We need the bearing and oil seal where a tap changer's spindle leaves a transformer tank. It also carries the switch decks, about 3 kg. We build 200 a year.

Measure from the outer face of the 6 mm tank wall.
- Wall hole: 36.5 mm, with flats 32.5 apart. Inside it, a rubber ring 44 x 66 x 5 must be squeezed to 4.
- Outside: a 6 mm dial (hole 36.2, flats 32.2 apart) that must not turn, then an M36 x 2 lock nut 10 high. The lever starts 20 out.
- Stainless spindle: 19.92 mm, pushed in from the tank side. Its two 15 x 3 O-rings sit in 15 mm grooves, centred 4 inside and 8 outside. Its shoulder comes 38 inside.
- Deck base: 8 mm plate, front face 30 inside, bore 36.2, four 6.6 holes on a 54 circle, at 45 degrees to the flats, for M6 x 20 screws.

Inside: hot oil, up to 75 kPa.

One piece has to seal, guide the spindle, key the dial and centre the decks, so I turn it from brass bar. Brass runs on a stainless spindle without galling and doesn't rust.

The 68 mm flange sits inside the tank, where the gas pressure pushes it toward the wall. In front of it a 44 mm shoulder, 4 high, lands on the wall and fixes the gasket's squeeze. The M36 boss has flats 32 apart, which key it in both wall and dial. Its thread runs out in a groove under the dial, so the nut has full thread. 

The 20 mm bore squeezes each 3 mm O-ring to 2.5. It opens to 22 at the tank end, because the rings are 21 across when they enter there. Bore and 36 mm spigot are cut in one chucking, so the decks run true to the spindle.

The four M6 holes are blind: 5 mm of the 20 mm flange stays whole under the gasket.

The part in OpenSCAD (millimetres):

```openscad
// Tap gland. An M36 x 2 boss with flats that key it to tank and dial, a flange for the gasket, and a spigot that centres the decks.

$fn = 96;
eps = 0.01;

M6 = 6;  // tapped holes
TAP_DRILL = 5;
PLATE_T = 6;
GASKET_T = 4;
SWITCH_BOSS = 36;
SWITCH_STOP_D = 44;
TAP_SHAFT_D = 20;
DECK_T = 8;
LEVER_OUT = 20;
GLAND_D = 68;
GLAND_FLATS = 32;
GLAND_SPIGOT = 36;
GLAND_BACK = 30;
GLAND_IN = GLAND_BACK + DECK_T;
GLAND_OUT = LEVER_OUT - 0.2;
GLAND_SCREWS = 54;
GLAND_TAP = 12;
GLAND_FRONT = [
    [GLAND_D / 2, -PLATE_T - GASKET_T],
    [SWITCH_STOP_D / 2, -PLATE_T - GASKET_T],
    [SWITCH_STOP_D / 2, -PLATE_T],
    [SWITCH_BOSS / 2, -PLATE_T],
    [SWITCH_BOSS / 2, GLAND_OUT - 1.5],
    [SWITCH_BOSS / 2 - 1.5, GLAND_OUT]
];
GLAND_REAR = [
    [GLAND_SPIGOT / 2 - 1, -GLAND_IN],
    [GLAND_SPIGOT / 2, 1 - GLAND_IN],
    [GLAND_SPIGOT / 2, -GLAND_BACK],
    [GLAND_D / 2, -GLAND_BACK]
];
GLAND_BORE = [  // with a lead-in for the O-rings
    [TAP_SHAFT_D / 2, GLAND_OUT],
    [TAP_SHAFT_D / 2, 3 - GLAND_IN],
    [TAP_SHAFT_D / 2 + 1, -GLAND_IN]
];
GLAND_RELIEF_D = 33;
GLAND_RELIEF = [2, 5];

// Half section (radius, z) of a round piece.
module turned(points) {
    rotate_extrude() polygon(points);
}

module groove(d, edges) {
    turned([[d / 2, edges[0]], [d, edges[0]], [d, edges[1]], [d / 2, edges[1]]]);
}

module flat() {
    translate([GLAND_FLATS / 2, -SWITCH_BOSS / 2, -PLATE_T])
        cube([10, SWITCH_BOSS, GLAND_OUT + PLATE_T + eps]);
}

module screw_hole() {
    translate([0, 0, -eps]) {
        cylinder(d = M6, h = GLAND_TAP + eps);
        cylinder(d = TAP_DRILL, h = GLAND_TAP + M6 / 2 + eps);
    }
}

difference() {
    turned(concat(GLAND_REAR, GLAND_FRONT, GLAND_BORE));
    groove(GLAND_RELIEF_D, GLAND_RELIEF);
    flat();
    mirror([1, 0, 0]) flat();
    for (a = [45 : 90 : 315])
        rotate([0, 0, a])
            translate([GLAND_SCREWS / 2, 0, -GLAND_BACK])
                screw_hole();
}
```
